This lid shuts a drum in which a flat wire ribbon winds round a hub. Take the drum's open end as zero, plus outward.

The drum is 47 mm outside, 38 mm inside, and has four M2 holes at 21 mm radius, at 45° to x. Inside stands a fixed plastic cup. Its wall, 31.6 to 33.6 mm across, ends at +1.2 mm, and the lid must keep it down. The hub, 17 mm across, turns in the middle and reaches +2.2 mm. At 0° the ribbon crosses from the cup into a channel that runs from 17 to 21.7 mm radius. It is 3 mm wide, standing on edge, with its upper edge at −0.2 mm. Inside the cup it climbs towards the hub, where its upper edge stands at +1 mm.

The fitter cannot see the ribbon while closing the drum, and it must not be pinched. Loads are only those of handling, in dry rooms. We build 50 a year.

The lid is turned from 7075 and anodised; only the ribbon's ways are milled. A spigot of 37.94 mm, 0.8 mm deep, centres it in the drum, and four flush M2 screws hold it.

The spigot would reach −0.8 mm and press on the ribbon, whose edge stands at −0.2 mm. A relief 6 mm wide, cut up to +0.5 mm, lets it pass. There are four reliefs, a quarter turn apart like the screws, so the lid is right whichever way the fitter puts it on.

The underside lies at +1.2 mm and bears on the cup's wall, 0.2 mm above the ribbon where that stands highest, at the hub. In the middle a well 18 mm across rises to +2.5 mm, 0.3 mm above the turning hub. A flat lid 2 mm thick could not cover the hub at all, so the middle is crowned to +3.5 mm, which leaves 1 mm of skin over the well.

The model, in build123d:

```python
"""Lock cap. The drum's open end, zero in the brief, lies at z = 26.5 here; plus is outward in both."""

import math
from build123d import *

EDGE = 0.3  # edge break and lead-in
SMALL_BLEND = 2.2  # inside corners left by a 4 mm cutter
CLEAR = {2: 2.2, 2.5: 2.7, 3: 3.4, 4: 4.5}
HEAD_CONE = {2: 4.4, 2.5: 5.5, 3: 6.3}  # where the head's cone would meet its face: the ISO 15065 countersink
SINK_D = {2: 4, 2.5: 6, 3: 6.3}  # the countersink is no wider than this
DRUM_R, DRUM_END = 23.5, 26.5
DRUM_BORE = 38
CAP_T, CROWN_H, CROWN_FOOT_R, CROWN_R, CAP_SCREW_R = 2, 1.5, 18.7, 14.5, 21
SEAM = 0.2
CAP_SPIGOT_H, CAP_SPIGOT_IN, CAP_EAVES_Z, CAP_WELL_D, CAP_SKIN, CAP_PLAY = 0.8, 17.8, 27.7, 18, 1, 0.06
CHANNEL_IN = 17
CHANNEL_OUT = 21.7
RIBBON_WAYS, RIBBON_WAY_W, RIBBON_WAY_Z = (0, 90, 180, 270), 6, 27  # reliefs in a lock cap, which fits four ways round


def polar(radius, angle):
    return radius * math.cos(math.radians(angle)), radius * math.sin(math.radians(angle))


def square(radius, start=45):
    """Four places on a bolt circle."""
    return [polar(radius, start + 90 * k) for k in range(4)]


def half_section(*points):
    """A (radius, height) outline to revolve about z."""
    with BuildSketch(Plane.XZ) as outline:
        Polygon(*points, align=None)
    return outline.sketch


def countersunk_hole(d, depth):
    """A clearance hole from z = 0 down that takes a flat head flush; its mouth runs on above, just clear of the crown."""
    cone, mouth, hole = HEAD_CONE[d] / 2, SINK_D[d] / 2, CLEAR[d] / 2
    with BuildPart() as sink:
        revolve(half_section((0, d / 2), (mouth, d / 2), (mouth, mouth - cone), (hole, hole - cone), (hole, -depth), (0, -depth)), Axis.Z)
    return sink.part


def wall_pockets(width, angles, play=0):
    """Plan of the lid's reliefs, which span the same radii as the drum's channel."""
    with BuildSketch() as pockets:
        with Locations(*[Rot(0, 0, angle) for angle in angles]), Locations(((CHANNEL_IN + CHANNEL_OUT) / 2, 0)):
            RectangleRounded(CHANNEL_OUT - CHANNEL_IN - 2 * play, width - 2 * play, SMALL_BLEND - play)
    return pockets.sketch


def cap(*inside):
    """A crowned drum cap on its spigot; inside runs from the spigot's end to the axis."""
    spigot, foot, rim = (DRUM_BORE - CAP_PLAY) / 2, DRUM_END - CAP_SPIGOT_H, DRUM_END + CAP_T
    with BuildPart() as lid:
        revolve(half_section((0, rim + CROWN_H), (CROWN_R, rim + CROWN_H), (CROWN_FOOT_R, rim), (DRUM_R - EDGE, rim), (DRUM_R, rim - EDGE),
                             (DRUM_R, DRUM_END + SEAM), (DRUM_R - SEAM, DRUM_END), (spigot, DRUM_END), (spigot, foot + EDGE), (spigot - EDGE, foot), *inside), Axis.Z)
        with Locations(*[(x, y, rim) for x, y in square(CAP_SCREW_R)]):
            add(countersunk_hole(2, CAP_T), mode=Mode.SUBTRACT)
    return lid.part


ceiling = DRUM_END + CAP_T + CROWN_H - CAP_SKIN
with BuildPart() as lid:
    add(cap((CAP_SPIGOT_IN, DRUM_END - CAP_SPIGOT_H), (CAP_SPIGOT_IN, CAP_EAVES_Z), (CAP_WELL_D / 2, CAP_EAVES_Z), (CAP_WELL_D / 2, ceiling), (0, ceiling)))
    # The ribbon passes through the spigot, from the cup to the drum's channel
    with BuildSketch(Plane.XY.offset(RIBBON_WAY_Z)):
        add(wall_pockets(RIBBON_WAY_W, RIBBON_WAYS))
    extrude(amount=DRUM_END - CAP_SPIGOT_H - RIBBON_WAY_Z, mode=Mode.SUBTRACT)

result = lid.part
```
